Design the pinion that drives a steering servo's output wheel: 33 teeth, module 0.5, shifted −0.4, 20°, at 11.0 mm centres, to be turned 3:1 with 356 N at the pitch line. It turns at up to about 560 rpm on a fixed, greased pin of 2.0 mm, which feels about 500 N from both meshes. Along the pin, from the end that carries its own 1.8 mm thick driving wheel, the output teeth span 2.1 to 6.1 mm, a fixed bush stands 0.15 mm before that end, and the neighbouring gear on the pin begins at 6.1 mm; the wheel brings 0.98 N m, must run true and can't come loose, in each of 5,000 servos a year.

A 3:1 mesh with 33 teeth leaves 11 for the pinion. At 20° that many would be undercut below a shift of 0.36, so it gets +0.4, which also thickens the roots. Root stress is then about 356 / (4.0 × 0.5 × 0.3) = 590 MPa. That calls for case-hardened 16MnCr5, turned, reamed, hobbed, hardened and ground.

The wheel's end is a stub 1.8 mm long, where the same teeth are turned down from 6.9 to 6.0 mm. They pass through a matching hole in the wheel and carry its torque by form. The stub is left soft, and its tooth ends are staked over to hold the wheel. A press fit could close the bore.

That bore is 2.03 mm, because it is too small to grind after hardening and needs the play. Over the full 6.1 mm length, 500 N presses on the pin with about 40 MPa. Both bore ends are chamfered.

The model, in FreeCAD:

```python
"""Third pinion, drawn as staked in its wheel; until then the stub's teeth run on to z = 0 at 6.0 mm over their tips, without the spread ends."""

import math
import FreeCAD as App
import Part
from FreeCAD import Vector


class Gear:
    def __init__(self, module, teeth, shift, backlash=0.01, pressure_angle=20):
        self.module = module
        self.teeth = teeth
        self.shift = shift
        self.backlash = backlash
        self.pressure_angle = pressure_angle

    @property
    def pitch_d(self):
        return self.module * self.teeth

    @property
    def tip_d(self):
        return self.pitch_d + 2 * self.module * (1 + self.shift)

    @property
    def root_d(self):
        return self.pitch_d - 2 * self.module * (1.25 - self.shift)


SHIFT = 0.4
THIRD_PINION = Gear(0.5, 11, SHIFT)
GEAR_BORE = 2.03
GEAR_BREAK = 0.1
STAKE_H = 0.25
STAKE_SET = 0.1
STAKE_SPREAD = 0.25
THIRD_FACE = 1.8
THIRD_PINION_L = 6.1
THIRD_STUB_D = 6.0


def tooth_outline(gear, tip_d=None):
    """Involute teeth, the first of them on +X; tip_d turns their tips down."""
    angle = math.radians(gear.pressure_angle)
    base, root, tip = gear.pitch_d / 2 * math.cos(angle), gear.root_d / 2, (tip_d or gear.tip_d) / 2
    thickness = gear.module * (math.pi / 2 + 2 * gear.shift * math.tan(angle)) - gear.backlash
    start, pitch = max(base, root), 2 * math.pi / gear.teeth

    def circle(r, turn):
        return Vector(r * math.cos(turn), r * math.sin(turn), 0)

    def flank(r, middle, side):
        roll = math.acos(min(base / r, 1))
        turn = middle + side * (thickness / gear.pitch_d + math.tan(angle) - angle - math.tan(roll) + roll)
        return circle(r, turn)

    edges = []
    for middle in (k * pitch for k in range(gear.teeth)):
        if root < base:
            edges.append(Part.LineSegment(flank(root, middle, -1), flank(base, middle, -1)).toShape())
        edges.append(Part.Arc(*(flank(r, middle, -1) for r in (start, (start + tip) / 2, tip))).toShape())
        edges.append(Part.Arc(flank(tip, middle, -1), circle(tip, middle), flank(tip, middle, 1)).toShape())
        edges.append(Part.Arc(*(flank(r, middle, 1) for r in (tip, (start + tip) / 2, start))).toShape())
        if root < base:
            edges.append(Part.LineSegment(flank(base, middle, 1), flank(root, middle, 1)).toShape())
        edges.append(Part.Arc(flank(root, middle, 1), circle(root, middle + pitch / 2), flank(root, middle + pitch, -1)).toShape())
    return Part.Face(Part.Wire(edges))


def teeth(gear, z, height, tip_d=None):
    outline = tooth_outline(gear, tip_d)
    outline.translate(Vector(0, 0, z))
    return outline.extrude(Vector(0, 0, height))


def pilot_d(gear):
    """The stock drill that clears a pinion's root."""
    return round(gear.root_d + 0.1, 1)


gear = THIRD_PINION
length = THIRD_PINION_L
stub_d = THIRD_STUB_D
stub_l = THIRD_FACE

part = teeth(gear, 0, stub_l, stub_d)
ring = Part.makeCylinder(stub_d, STAKE_SET).cut(Part.makeCylinder(pilot_d(gear) / 2, STAKE_SET))
part = part.cut(ring)

spread = Gear(gear.module, gear.teeth, gear.shift, backlash=-STAKE_SET)
part = part.fuse(teeth(spread, STAKE_SET, STAKE_H - STAKE_SET, stub_d + 2 * STAKE_SPREAD)).removeSplitter()
part = part.fuse(teeth(gear, stub_l, length - stub_l)).removeSplitter()

bore_r = GEAR_BORE / 2
part = part.cut(Part.makeCylinder(bore_r, length))
part = part.cut(Part.makeCone(bore_r + GEAR_BREAK, bore_r, GEAR_BREAK))
part = part.cut(Part.makeCone(bore_r, bore_r + GEAR_BREAK, GEAR_BREAK, Vector(0, 0, length - GEAR_BREAK)))

result = part.removeSplitter()
Part.show(result)
```
